Design the hand latch that locks a sliding plate, with a battery or a 4 kg payload on it, to a drone. It moves crosswise on a flat deck, through slots 12.6 mm wide and 3.5 mm high in two guides, open toward the deck. These are 11 mm wide and stand 40 mm to each side of the midline. With the slots' front wall as datum, the plate's keel ends 10.7 mm behind it on the midline. The keel is 10 mm wide, its underside is 4.1 mm above the deck, and its tail falls away at 12° to both sides. The plate passes 8.3 mm above the deck. A spring, 4.2 mm in diameter and 19 mm long when fitted, starts 37 mm from the midline, 16 mm behind the datum and 3.6 mm up, and pushes the latch shut. It must hold 50 N along the guides, outdoors from -15 to +40 °C. The yearly need is 240.

Strip, tooth, button and stop all have to move together, so I make them one piece. Sintered PA12 gives that shape at 240 a year without a tool, and it slides well.

A strip 12 x 3.2 mm runs through the slots. The tooth is 7.5 mm high, so the plate clears it by 0.8 mm while the keel meets it over 3.4 mm. It closes 5 mm deep behind the keel: 50 N on 17 mm² is 3 MPa. A ramp on its front lets the keel push it aside.

The tooth's back slopes at 12° like the keel's tail. It enters with 1.5 mm to spare and takes up all but 0.1 mm of that before the bar meets its guide. Friction of about 0.11 on keel and slot is enough to hold the wedge.

The button on one side and a hollow bar on the other stop against the guides and give 6.5 mm of travel. A lug holds the spring.

The part in CadQuery (millimetres):

```python
"""Slider. The plate passes over the tooth; its keel cams the tooth aside and is shut in behind it, 5 deep. The button and the bar stop it against the guides.

The tooth's back is a self-locking wedge: its tip enters with 1.5 to spare, and it takes up all but 0.1 of that as it closes.

X = 0 is the midline and Z = 0 the deck. Y runs to the rear, and the slots' front wall lies at Y = -34.55."""

import math
import cadquery as cq

SPRING_SEAT = 5
RAIL_X = 40
GUIDE_W = 11
SLIDER_Y, SLIDER_W, SLIDER_T, SLIDER_H, SLIDER_TRAVEL, SLIDER_SPRING = -28.5, 12, 3.2, 10, 6.5, 19
SLIDER_TOOTH, SLIDER_RAMP, SLIDER_APRON, SLIDER_END, SLIDER_BAR = (-24, 0), (5.5, 9), 12, 71, (9, 64, 7)
TOOTH_WEDGE = 12
TOOTH_ENTRY = 0.4
SLIDER_WALL = 1.5
TOOTH_H, SPRING_LUG, SPRING_POCKET, SPRING_PLACE = 7.5, (15, 8), 2.5, (-18.5, 3.6)


def taper(length, degrees):
    return length * math.tan(math.radians(degrees))


def rounded(size, radius, height, center):
    """A block with round upright corners, standing on the deck."""
    return (
        cq.Workplane("XY", origin=(*center, 0))
        .box(*size, height, centered=(True, True, False))
        .edges("|Z")
        .fillet(radius)
    )


TOOTH_BACK = SLIDER_Y + SLIDER_W / 2 - taper(SLIDER_TRAVEL, TOOTH_WEDGE)
SLIDER_SPRING_AT = (GUIDE_W / 2 - SPRING_POCKET - RAIL_X, *SPRING_PLACE)

inside, outside, (bar_w, bar_l, bar_h) = RAIL_X - GUIDE_W / 2 - 0.5, RAIL_X + GUIDE_W / 2, SLIDER_BAR
button, front, rear, (heel, tip) = outside + SLIDER_TRAVEL, SLIDER_Y - SLIDER_W / 2, SLIDER_Y + SLIDER_W / 2, SLIDER_TOOTH
bar = (-outside - bar_w / 2, front - 2 + bar_l / 2)

knob = (
    cq.Workplane("XZ", origin=(0, SLIDER_Y, 0))
    .polyline([(button, 0), (SLIDER_END, 0), (SLIDER_END, SLIDER_H), (button + 8, SLIDER_H), (button, SLIDER_H - 4)])
    .close()
    .extrude(SLIDER_W / 2, both=True)
    .edges("|Y and >Z")
    .fillet(3)
)
strip = (
    cq.Workplane("XY", origin=(-outside - 1, SLIDER_Y, 0))
    .box(outside + 1 + button, SLIDER_W, SLIDER_T, centered=(False, True, False))
    .edges("|X and >Z")
    .chamfer(1)
)
apron = rounded((2 * inside - SLIDER_TRAVEL, SLIDER_APRON), 2, SLIDER_T, (SLIDER_TRAVEL / 2, SLIDER_Y - 3))
wedge = [(tip, TOOTH_BACK - TOOTH_ENTRY), (tip - TOOTH_ENTRY, TOOTH_BACK + taper(TOOTH_ENTRY, TOOTH_WEDGE)), (tip - SLIDER_TRAVEL, rear)]
tooth = (
    cq.Workplane("XY")
    .polyline([(heel, front), (tip - SLIDER_RAMP[0], front), (tip, front + SLIDER_RAMP[1]), *wedge, (heel, rear)])
    .close()
    .extrude(TOOTH_H)
)
slider = knob.union(strip).union(apron).union(tooth).union(rounded((bar_w, bar_l), 2, bar_h, bar))

# The bar's hollow, and the lug that holds the spring
hollow = rounded((bar_w - 2 * SLIDER_WALL, bar_l - 2 * SLIDER_WALL), 1, bar_h - SLIDER_WALL, bar)
lug = cq.Workplane("XY", origin=(SLIDER_TRAVEL - inside, rear - 2, 0)).box(
    SPRING_LUG[0], SPRING_LUG[1] + 2, TOOTH_H, centered=False
)
spring = cq.Workplane("YZ", origin=SLIDER_SPRING_AT).circle(SPRING_SEAT / 2).extrude(SLIDER_SPRING)

result = slider.cut(hollow).union(lug).cut(spring)
```
